Please draw the lower half of the silencer for a 532 cc single-cylinder diesel generator. It lies in a hot-air duct and is welded gas-tight to an upper half, not yet drawn, that will follow your joint. The upper half takes two 38 mm pipes, one in each end.

Use the joint plane and the middle of the silencer's length as datums. Two feet are welded underneath, 65 mm below the joint. Each needs a flat area 40 mm long and 154 mm wide, centred 25 mm toward the outlet and 105 mm toward the inlet. A baffle plate is welded across the middle.

This half should hold at least 2.8 L. The duct leaves room for 340 mm of length and 270 mm of width. Expect exhaust gas at several hundred degrees, pulses of 0.1 bar and constant vibration. We build 3,000 sets a year.

A folded box would have welded corners in the hot gas, so I draw this half from 1.2 mm DC01 in one piece, trim it and give the finished silencer heat-proof paint. The only long joint is then a flat rim. It is 12 mm wide, of which 8 mm stays flat beyond the bend for the seam weld.

Inside, the shell is 278 × 188 × 64 mm with 30 mm corners, which holds 3.3 L. The floor's edge has an 8 mm radius, small enough to leave both feet on flat metal.

The baffle divides the floor into panels of 139 × 188 mm. At 0.1 bar their stress is about 0.42 × 0.01 × 139² / 1.2² = 56 MPa, which is acceptable for hot mild steel.

I keep the shape symmetrical and without holes. The upper half can then be the same pressing with pipe holes pierced later, and one die makes 6,000 a year.

The model, in CadQuery:

```python
"""Silencer bottom, drawn upside down: the joint plane is z = 0 and the floor is at the top."""

import cadquery as cq

T = 1.2
CAN_RIM = 12
CAN = dict(length=278, width=188, corner=30, depth=64, t=T, crown=8, root=4)  # inside of a shell


def slab(length, width, corner, z0, z1):
    plate = cq.Workplane("XY", origin=(0, 0, z0)).rect(length, width).extrude(z1 - z0)
    return plate.edges("|Z").fillet(corner) if corner else plate


def form(length, width, corner, depth, t, crown, root, outside=False):
    """The solid that fills a drawn shell, on a plate under z = 0; or the same grown by the sheet."""
    z = t if outside else 0
    x, y = length / 2 + z, width / 2 + z
    foot = cq.selectors.BoxSelector((-x - 1, -y - 1, z - 0.1), (x + 1, y + 1, z + 0.1), boundingbox=True)
    return (
        slab(2 * x, 2 * y, corner + z, z, z + depth)
        .faces(">Z").edges().fillet(crown + z)
        .union(slab(length + 300, width + 300, 0, -30, z))
        .edges(foot).fillet(root + t - z)
    )


def shell(sizes, *rim):
    return (
        form(**sizes, outside=True)
        .cut(form(**sizes))
        .intersect(slab(*rim, 0, 2 * sizes["depth"]))
    )


CAN_OUTLINE = (CAN["length"] + 2 * (T + CAN_RIM), CAN["width"] + 2 * (T + CAN_RIM), CAN["corner"] + T + CAN_RIM)

result = shell(CAN, *CAN_OUTLINE)
```
